This shaft carries torque from a worm gearbox up to a toothed-belt pulley. Its axis is vertical; heights are from the gearbox's upper side face.

- Gearbox: hollow hub with an 18 mm bore, from -75.5 to 2.5 mm, with a keyway for a 6 x 6 key and a 0.5 mm chamfer at each mouth.
- Pulley: 36 mm wide, 20 mm bore, keyway for a 6 x 6 key. Its lower face must lie at 14 mm.
- Neither may creep along the shaft.
- Torque up to 45 N·m; the belt pulls sideways with up to 1.9 kN at the pulley's middle.
- A steel deck lies at 104 mm. For a belt change, the 30 mm wide belt is lifted over the shaft's upper end.
- About 23 rpm at the driven table, 46 here, in a dry, enclosed place.
- 180 a year.

Two bores of different size and a fixed pulley height suggest a stepped shaft with a collar. It is turned from C45: 18 mm for the gearbox, 20 mm for the pulley, each 0.02 mm under size. The 26 mm collar between them reaches from 2.5 to 14 mm, so it rests on the hub and sets the pulley's height. A circlip groove at the far end of each seat holds hub and pulley against it.

The worst section is where the 18 mm part leaves the hub. There 1.9 kN × 29.5 mm gives 98 MPa of bending, and 45 N·m adds 39 MPa of shear, together about 119 MPa. But the bending reverses with every turn. With a sharp corner between the 18 mm part and the collar, a notch factor of about 2.5 would make 245 MPa of the 98, and turned C45 endures only about 240. So this corner has a radius of 0.4 mm, which the hub's chamfer clears. The factor is then about 1.9 and the stress 186 MPa, a margin of 1.3. Keys 28 mm long see at most about 91 MPa of pressure, in the gearbox's hub.

The shaft ends at 54.5 mm, which leaves 49.5 mm under the deck for the 30 mm belt.

CAD program (CadQuery, mm):

```python
"""Gear shaft. z = 0 is the gearbox's side face. Circlips keep the worm wheel and the pulley against its collar."""

import cadquery as cq

PULLEY_Z, PULLEY_W = 820, 36
GEAR_Z = PULLEY_Z - 14  # the gearbox's upper side face
GEAR_BORE = 18
GEAR_HUB = 78
GEAR_HALF = 36.5
GEAR_PROUD = GEAR_HUB / 2 - GEAR_HALF
GEAR_SEAT_D, GEAR_COLLAR_D = 20, 26
GEAR_KEY, GEAR_KEY_DEPTH = (6, 6, 28), (3.5, 2.8)
GEAR_KEY_Z = (GEAR_Z - GEAR_HALF, PULLEY_Z + PULLEY_W / 2)
CLIP_GROOVE, CLIP_LAND = (1.3, 0.5), 3.2  # DIN 471: the groove's width and depth; the shaft beyond it
CORNER_R = 0.4  # under the collar, against fatigue; the hub's 0.5 chamfer clears it


def cylinder(d, bottom, top):
    return cq.Workplane("XY", origin=(0, 0, bottom)).circle(d / 2).extrude(top - bottom)


def groove(d, z, width, depth):
    """A groove round a shaft, from z upward or, with a negative width, downward."""
    return cq.Workplane("XY", origin=(0, 0, z)).circle(d / 2).circle(d / 2 - depth).extrude(width)


low, collar, top = GEAR_PROUD - GEAR_HUB, PULLEY_Z - GEAR_Z, PULLEY_Z + PULLEY_W - GEAR_Z
plug, seat, beyond = GEAR_BORE - 0.02, GEAR_SEAT_D - 0.02, CLIP_GROOVE[0] + CLIP_LAND
reach = plug / 2 + CORNER_R
hub_corner = cq.selectors.BoxSelector((-reach, -reach, GEAR_PROUD - CORNER_R), (reach, reach, GEAR_PROUD + CORNER_R), boundingbox=True)

shaft = (
    cylinder(GEAR_COLLAR_D, GEAR_PROUD, collar).edges("%CIRCLE").chamfer(0.5)
    .union(cylinder(plug, low - beyond, GEAR_PROUD).faces("<Z").edges().chamfer(1))
    .edges(hub_corner).fillet(CORNER_R)
    .union(cylinder(seat, collar, top + beyond).faces(">Z").edges().chamfer(1))
    .cut(groove(GEAR_BORE, low, -CLIP_GROOVE[0], CLIP_GROOVE[1]))
    .cut(groove(GEAR_SEAT_D, top, *CLIP_GROOVE))
)
for d, z in zip((GEAR_BORE, GEAR_SEAT_D), GEAR_KEY_Z):
    keyway = (
        cq.Workplane("YZ", origin=(d / 2 - GEAR_KEY_DEPTH[0], 0, z - GEAR_Z))
        .slot2D(GEAR_KEY[2], GEAR_KEY[0], 90)
        .extrude(GEAR_KEY_DEPTH[0])
    )
    shaft = shaft.cut(keyway)

result = shaft
```
